- Front end of a servo motor: carries the front bearing and bolts the motor to its machine. 6,000 a year.
- Datum: mounting face and shaft axis; plus is toward the machine.
- Machine: 130 mm square, spigot 110 h7 × 6, four M8 on a 145 circle at 45°.
- Bearing 62 × 16, front face at −7.5. A steel retainer clamps it from behind: three M5 on an 86 circle at −30°, 90°, 210°.
- Seal cap, seated at −4, removable from the front: 99.8 across, O-ring for a 100 bore, nose 53.96 × 2.5, three M5 on an 86 circle at 30°, 150°, 270°, with a copper sealing ring under each head.
- Housing: 114 H7 bore from −12, sealed by a 1.5 mm O-ring; M6 screws at (56.5, −32) and every 90° from there, heads below the mounting face.
- Windings start at −31.5.
- Bearing load 1,000 N radial, 433 N axial.
- Up to 100 °C; water and oil outside.

Bosses on both sides, ribs and pockets suit a die casting in A380, turned on both sides for the fits.

The bearing seat is bored to 61.98 mm. At 100 °C aluminium outgrows the steel ring by 62 × 11e-6 × 80 = 0.055 mm, so the press fit alone would let go. The ring is therefore clamped between a 3.5 mm lip and the retainer. The hub ends 0.25 mm short of the bearing's rear face, so that the retainer bears on the ring first.

The six M5 threads alternate round one circle in 10 mm bosses. All are blind, so no water follows a cap screw through the web. Water that passed a screw's head would still reach the cap's seat, inside the O-ring, and from there the bearing; the copper rings under the heads keep it out. Ribs 3.5 mm wide tie the bosses to the hub.

Behind a 4.5 mm plate the corners are cut back round 18 mm bolt bosses, which keeps the walls even. Tie-bolt heads sink 7 mm. The bore opens from 100 to 102 mm through a cone that leads the cap's O-ring in.

The model, in CadQuery:

```python
"""Front bracket."""

import math
import cadquery as cq

FRAME = 130
SHOULDER = 39  # half width of each side, between the corner recesses
TIE = (56.5, -32)  # the first of four tie bolts, which stand like a pinwheel
STOCK = 0.5  # on the cast faces that are machined
DRAFT = 1.5
FLANGE_T = 12
PLATE_T = 4.5
FLANGE_CORNERS = 165
MOUNT_PCD, MOUNT_HOLE, MOUNT_BOSS = 145, 9, 18
SPIGOT_D, SPIGOT_H, SPIGOT_PLAY = 110, 6, 0.02
TIE_HOLE, TIE_SINK_D, TIE_SINK = 6.6, 11, 7
REGISTER_L, REGISTER_PLAY = 6, 0.02  # j6 in H7
FRONT_REGISTER_D = 114
RING_GROOVE_W, RING_GROOVE_DEPTH, RING_GROOVE_AT = 2.1, 1.15, 2  # for a cord of 1.5
FRONT_WEB = -7
CAP_SEAT = -4
CAP_ROOM_D, CAP_MOUTH_D = 100, 102
CAP_LEAD_IN = (3.5, 0.5)  # a cone of 18 degrees from the mouth down to the room, for the O-ring
CAP_SCREW_R = 43
CAP_SCREW_ANGLE = 30
SCREW_BOSS_D, BOSS_THREAD, BOSS_CORE = 10, 12.3, (3.9, 11)  # blind M5 in the bracket: three for the cap, three for the retainer
FRONT_BEARING = (30, 62, 16)  # 6206
FRONT_BEARING_AT = -7.5
FRONT_BEARING_END = FRONT_BEARING_AT - FRONT_BEARING[2]
FRONT_SEAT_D = FRONT_BEARING[1] - 0.02  # N7, as aluminium eases when hot
OUTER_RING_BORE = 54  # the bracket's lip and the retainer bear on the outer ring only
RETAINER_NIP = 0.25  # the ring stands 0.08 to 0.3 proud of its hub; the retainer, drawn flat, springs down onto the bosses and clamps it with 1 to 4 kN
FRONT_HUB_END = FRONT_BEARING_END + RETAINER_NIP


def polar(r, angle):
    return r * math.cos(math.radians(angle)), r * math.sin(math.radians(angle))


def bolt_circle(r, count, start):
    return [polar(r, start + 360 * k / count) for k in range(count)]


TIES = [TIE, (-TIE[1], TIE[0]), (-TIE[0], -TIE[1]), (TIE[1], -TIE[0])]
MOUNTS = bolt_circle(MOUNT_PCD / 2, 4, 45)
CAP_SCREWS = bolt_circle(CAP_SCREW_R, 3, CAP_SCREW_ANGLE)
RETAINER_SCREWS = bolt_circle(CAP_SCREW_R, 3, -CAP_SCREW_ANGLE)


def turned(*points):
    """A round piece from its half section, as (radius, z)."""
    return cq.Workplane("XZ").polyline(points).close().revolve(360, (0, 0, 0), (0, 1, 0))


def to_axis(points):
    """All that lies inside a bore's contour."""
    return turned((0, points[0][1]), *points, (0, points[-1][1]))


def bosses(places, d, start, end, draft=2):
    """Tapered bosses or cored holes, d across at start."""
    tip = d / 2 - abs(end - start) * math.tan(math.radians(draft))
    cone = cq.Solid.makeCone(d / 2, tip, abs(end - start), cq.Vector(0, 0, start), cq.Vector(0, 0, end - start))
    return cq.Workplane("XY").pushPoints(places).eachpoint(lambda loc: cone.moved(loc))


def drilled(places, d, start, end):
    """Holes from start to end."""
    return cq.Workplane("XY", origin=(0, 0, start)).pushPoints(places).circle(d / 2).extrude(end - start)


def blind_thread(places, d, pitch, start, depth):
    """Tapped from start, and drilled a good pitch and a half deeper."""
    core = round(d - pitch, 2)
    end = start + depth + math.copysign(1.5 * pitch + 0.05, depth)
    tip = end + math.copysign(core / 2 / math.tan(math.radians(70)), depth)
    hole = turned((0, start), (d / 2, start), (d / 2, start + depth), (core / 2, start + depth), (core / 2, end), (0, tip)).val()
    return cq.Workplane("XY").pushPoints(places).eachpoint(lambda loc: hole.moved(loc))


def frame_outline(workplane, radius):
    """The cross of the four sides with the mount bosses in its corners, its shoulders rounded."""
    half, boss = FRAME / 2, MOUNT_BOSS / 2
    diagonal = math.sqrt(0.5)
    notch = SHOULDER + boss / diagonal  # where a boss leaves the shoulder, at 45 degrees
    run = radius / math.tan(math.radians(22.5))
    corner = [
        (half, SHOULDER - radius),
        (half - radius, SHOULDER),
        (notch + run, SHOULDER),
        (notch + run * diagonal, SHOULDER + run * diagonal),
        ((MOUNT_PCD / 2 + boss) * diagonal, (MOUNT_PCD / 2 - boss) * diagonal),
    ]
    corner += [(y, x) for x, y in reversed(corner)]
    outline = workplane.moveTo(half, radius - SHOULDER)
    for _ in range(4):
        for line_end, arc_end in zip(corner[::2], corner[1::2]):
            outline = outline.lineTo(*line_end).tangentArcPoint(arc_end, relative=False)
        corner = [(-y, x) for x, y in corner]
    return outline.close()


def pocket(inner, outer, low, high):
    """A pocket's outline between the radius inner and the line x = outer, from y = low to high."""
    first = (math.sqrt(inner**2 - low**2), low)
    last = (math.sqrt(inner**2 - high**2), high)
    wire = (
        cq.Workplane("XY")
        .moveTo(*first)
        .lineTo(outer, low)
        .lineTo(outer, high)
        .lineTo(*last)
        .threePointArc((inner, 0), first)
        .close()
        .val()
    )
    return cq.Sketch().face(wire).vertices().fillet(1)


def register(d, face, way):
    """The contour of a spigot with its O-ring groove, from its end to the shoulder at face."""
    r, root = (d - REGISTER_PLAY) / 2, d / 2 - RING_GROOVE_DEPTH
    return [(x, face + way * z) for x, z in ((r - 0.5, REGISTER_L), (r, REGISTER_L - 0.5), (r, RING_GROOVE_AT + RING_GROOVE_W), (root, RING_GROOVE_AT + RING_GROOVE_W),
                                             (root, RING_GROOVE_AT), (r, RING_GROOVE_AT), (r, 0))]


SPIGOT_R = (SPIGOT_D - SPIGOT_PLAY) / 2
FRONT_SPIGOT = [(SPIGOT_R - 0.5, SPIGOT_H), (SPIGOT_R, SPIGOT_H - 0.5), (SPIGOT_R, 0)]
FRONT_BORE = [(CAP_MOUTH_D / 2 + 0.5, SPIGOT_H), (CAP_MOUTH_D / 2, SPIGOT_H - 1), (CAP_MOUTH_D / 2, CAP_LEAD_IN[0]), (CAP_ROOM_D / 2, CAP_LEAD_IN[1]),
              (CAP_ROOM_D / 2, CAP_SEAT), (OUTER_RING_BORE / 2 + 0.5, CAP_SEAT), (OUTER_RING_BORE / 2, CAP_SEAT - 0.5), (OUTER_RING_BORE / 2, FRONT_BEARING_AT),
              (FRONT_SEAT_D / 2, FRONT_BEARING_AT), (FRONT_SEAT_D / 2, FRONT_HUB_END + 0.5), (FRONT_SEAT_D / 2 + 0.5, FRONT_HUB_END)]
FRONT_REGISTER = register(FRONT_REGISTER_D, -FLANGE_T, -1)
FRONT_WAIST = FRONT_BEARING_AT - STOCK  # where the two cores meet, behind the lip


def cast_front_bracket():
    back, hub_end, rim_end = -FLANGE_T - STOCK, FRONT_HUB_END - STOCK, -FLANGE_T - REGISTER_L - STOCK
    lip, seat, rim = OUTER_RING_BORE / 2, FRONT_BEARING[1] / 2, FRONT_REGISTER_D / 2

    plate = cq.Sketch().rect(FRAME, FRAME).circle(FLANGE_CORNERS / 2, mode="i").vertices().fillet(8)
    casting = cq.Workplane("XY", origin=(0, 0, STOCK)).placeSketch(plate).extrude(-PLATE_T - STOCK, taper=DRAFT)
    frame = frame_outline(cq.Workplane("XY", origin=(0, 0, STOCK)), 2).extrude(back - STOCK, taper=DRAFT)
    casting = casting.union(frame)
    casting = casting.union(turned((0, SPIGOT_H + STOCK), (SPIGOT_D / 2 + 0.4, SPIGOT_H + STOCK), (SPIGOT_D / 2 + 0.6, STOCK), (rim + 0.6, back), (rim + 0.4, rim_end), (0, rim_end)))
    casting = casting.union(turned((0, rim_end), (seat + 4.6, rim_end), (seat + 4.4, hub_end), (0, hub_end)))

    trough = (
        turned((seat + 4.6, rim_end), (seat + 5, FRONT_WEB), (rim - 4, FRONT_WEB), (rim - 3.5, rim_end))
        .faces(">Z").edges(cq.selectors.RadiusNthSelector(0)).fillet(1.5)
        .faces(">Z").edges(cq.selectors.RadiusNthSelector(-1)).fillet(1)
    )
    casting = casting.cut(trough)
    casting = casting.union(bosses(CAP_SCREWS + RETAINER_SCREWS, SCREW_BOSS_D, FRONT_WEB, hub_end, 1.5))
    ribs = (
        cq.Workplane("XY", origin=(0, 0, FRONT_WEB))
        .polarArray(44.5, CAP_SCREW_ANGLE, 360, 6)
        .rect(21, 3.5)
        .extrude(-10, taper=3)
    )
    casting = casting.union(ribs)

    # pockets: they keep the walls even
    side = pocket(rim + 1.2, FRAME / 2 - 2.5, TIE[1] + TIE_SINK_D / 2 + 2, SHOULDER - 2.5)
    corner = pocket(rim + 1.2, rim + 7, 3 - MOUNT_BOSS / 2, MOUNT_BOSS / 2 - 3)
    for sketch, turn in ((side, 0), (corner, 45)):
        tool = cq.Workplane("XY", origin=(0, 0, back)).placeSketch(sketch).extrude(FLANGE_T + STOCK - PLATE_T, taper=2)
        for k in range(4):
            casting = casting.cut(tool.rotate((0, 0, 0), (0, 0, 1), turn + 90 * k))
    casting = casting.cut(bosses(bolt_circle(rim + 3, 4, 53.5), 3.6, back, -PLATE_T))

    casting = casting.cut(
        to_axis([(CAP_MOUTH_D / 2 - 0.4, SPIGOT_H + STOCK), (CAP_MOUTH_D / 2 - 0.65, CAP_LEAD_IN[0]), (CAP_ROOM_D / 2 - 0.4, CAP_LEAD_IN[1]),
                 (CAP_ROOM_D / 2 - 0.7, CAP_SEAT + STOCK), (lip - 0.3, CAP_SEAT + STOCK), (lip - 0.55, FRONT_WAIST), (seat - 0.85, FRONT_WAIST), (seat - 0.3, hub_end)])
    )
    casting = casting.cut(bosses(MOUNTS, MOUNT_HOLE - 0.4, back, STOCK, 2.7))
    casting = casting.cut(bosses(TIES, TIE_SINK_D - 0.6, STOCK, STOCK - TIE_SINK, 3.6))
    for places, start, way in ((CAP_SCREWS, CAP_SEAT + STOCK, -1), (RETAINER_SCREWS, hub_end, 1)):
        casting = casting.cut(bosses(places, BOSS_CORE[0], start, start + way * BOSS_CORE[1], 3))
    return casting


result = (
    cast_front_bracket()
    .cut(turned(*FRONT_SPIGOT, (FRAME, 0), (FRAME, 10), (0, 10), (0, SPIGOT_H)))
    .cut(to_axis(FRONT_BORE))
    .cut(turned(*FRONT_REGISTER, (FRAME, -FLANGE_T), (FRAME, -30), (0, -30), (0, FRONT_HUB_END), (50, FRONT_HUB_END), (50, FRONT_REGISTER[0][1])))
    .cut(drilled(MOUNTS, MOUNT_HOLE, 0, -FLANGE_T))
    .cut(drilled(TIES, TIE_HOLE, 0, -FLANGE_T))
    .cut(drilled(TIES, TIE_SINK_D, 0, -TIE_SINK))
    .cut(blind_thread(CAP_SCREWS, 5, 0.8, CAP_SEAT, -BOSS_THREAD))
    .cut(blind_thread(RETAINER_SCREWS, 5, 0.8, FRONT_HUB_END, BOSS_THREAD))
)
```
